We need the bone inside a robot figure's locked arm. The datum is the elbow, where the axes of upper arm and forearm meet.

The upper arm is upright. At the shoulder an aluminium plate lies 10 mm inboard of its axis, with 6.6 mm wide slots at 184 and 226 mm above the elbow. The forearm points forward, 64° away from straight down. It heads for a handlebar grip, 36 mm thick, whose centre is 222 mm ahead and 90 mm below. The bone must not touch the grip.

Plastic shells slide on from both ends and must not turn. Forearm and hand are fixed from underneath, at 162 and 190 mm along the forearm. Inside the wrist there is about 52 × 39 mm.

A visitor may lean on the wrist with 200 N, 160 mm ahead of the shoulder. 100 a year, one shape for both arms.

A square section stops the shells from turning and gives the shoulder plate a flat face. I choose S235 tube, 20 × 20 × 1.5 mm, which bends cold and keeps its strength.

One bend of 64° makes the elbow. Its radius of 60 mm, three times the tube's width, keeps the thin wall from folding. From the elbow the tube runs 240 mm up, past both shoulder slots, and 200 mm along the forearm. That carries it past the hand's fixing and leaves over 20 mm to the grip.

Leaning makes 200 N × 160 mm = 32 N m in the upper arm. The section, with its rounded corners, has 619 mm³, which gives 52 MPa, about a fifth of yield.

Two 6.6 mm holes go right across for the shoulder bolts. Two 3.3 mm holes in the forearm's underside take tapping screws. All lie on the arm's own mid-plane or square to it, so one tube serves both sides.

The part in CadQuery (millimetres):

```python
"""Arm tube."""

import math
import cadquery as cq

CLEAR = {3: 3.4, 4: 4.5, 5: 5.5, 6: 6.6, 8: 9, 10: 11}  # ISO 273 medium holes
PILOT = 3.3
ELBOW_BEND = 64
FOREARM = 178
BONE, BONE_T, BONE_R, BONE_TOP, BONE_END, BONE_BOLTS = 20, 1.5, 60, 240, 200, (184, 226)


def sin(degrees):
    return math.sin(math.radians(degrees))


def cos(degrees):
    return math.cos(math.radians(degrees))


REACH = cq.Vector(0, -sin(ELBOW_BEND), -cos(ELBOW_BEND))
WRIST = cq.Plane(origin=REACH * FOREARM, xDir=(1, 0, 0), normal=REACH)
HAND_SCREW = 12

tangent = BONE_R * math.tan(math.radians(ELBOW_BEND / 2))  # from the corner to either end of the bend
line = (
    cq.Workplane("YZ")
    .moveTo(0, BONE_TOP)
    .lineTo(0, tangent)
    .tangentArcPoint((REACH.y * tangent, REACH.z * tangent), relative=False)
    .lineTo(REACH.y * BONE_END, REACH.z * BONE_END)
)
profile = (
    cq.Sketch()
    .rect(BONE, BONE)
    .vertices()
    .fillet(BONE_T)
    .reset()
    .rect(BONE - 2 * BONE_T, BONE - 2 * BONE_T, mode="s")
)
tube = cq.Workplane("XY").workplane(offset=BONE_TOP).placeSketch(profile).sweep(line)

bolt_holes = (
    cq.Workplane("YZ")
    .pushPoints([(0, z) for z in BONE_BOLTS])
    .circle(CLEAR[6] / 2)
    .extrude(BONE / 2, both=True)
)
screw_holes = (
    cq.Workplane(cq.Plane(origin=WRIST.toWorldCoords((0, -BONE / 2, 0)), xDir=WRIST.zDir, normal=WRIST.yDir))
    .pushPoints([(z, 0) for z in (HAND_SCREW, -HAND_SCREW - 4)])
    .circle(PILOT / 2)
    .extrude(8)
)

result = tube.cut(bolt_holes).cut(screw_holes)
```
